- Three of these, with a 4 mm spacer between each pair, form the stand under a rover's sampling arm. The stand is 26 mm high in all.
- Datum: the arm's turning axis, x forward, y left.
- M3 bolts run through the whole stand at x ±7 mm, y 0 and −20 mm.
- The arm's steel foot rests on the top plate, from x −10 to 11.5 and y −27.7 to 7.7 mm. The bottom plate rests on a 2 mm perforated sheet and should spread the load over it.
- Load: a tipping moment of 3.9 N m when the arm stalls.
- Weight counts, as the rover is carried by hand. Dripping water.
- Three a year.

The height leaves (26 − 2 × 4) / 3 = 6 mm for each plate. At that thickness the load is mostly pressure, so a light material will do.

When the arm stalls, its foot tips at worst about its rear edge, 17 mm from the front bolts. That makes 3,900 / 17 = 229 N. Even on a strip only 5 mm deep under the 35 mm wide foot, this is 1.3 MPa, which plywood bears easily. In aluminium each plate would weigh about four times as much.

The outline is 43 × 58 mm, centred 8 mm to the right of the axis. It reaches past the foot on every side and spreads the load on the thin sheet below.

The outline is laser-cut, with 1 mm corners. The four 3.4 mm holes are drilled in a jig, so that they line up through the stack. Paint keeps the drips out of the wood.

The part in FreeCAD (millimetres):

```python
"""Riser plate."""

import FreeCAD as App
import Part
from FreeCAD import Vector

M3_CLEAR = 3.4
SERVO_MID = 10
HORN_R = 7
RISER_L = 43
RISER_W = 58
RISER_Y = -8
RISER_PLATE_T = 6
RISER_BOLTS = [(x, y) for x in (-HORN_R, HORN_R) for y in (0, -2 * SERVO_MID)]


def riser_layer(inset, thickness):
    """About the arm's turning axis."""
    length = RISER_L - 2 * inset
    width = RISER_W - 2 * inset
    layer = Part.makeBox(length, width, thickness, Vector(-length / 2, RISER_Y - width / 2, 0))
    corners = [e for e in layer.Edges if e.BoundBox.ZLength > thickness / 2]
    layer = layer.makeFillet(1, corners)
    holes = [Part.makeCylinder(M3_CLEAR / 2, thickness + 2, Vector(x, y, -1)) for x, y in RISER_BOLTS]
    return layer.cut(holes)


def make_riser_plate():
    return riser_layer(0, RISER_PLATE_T)


result = make_riser_plate()
Part.show(result)
```
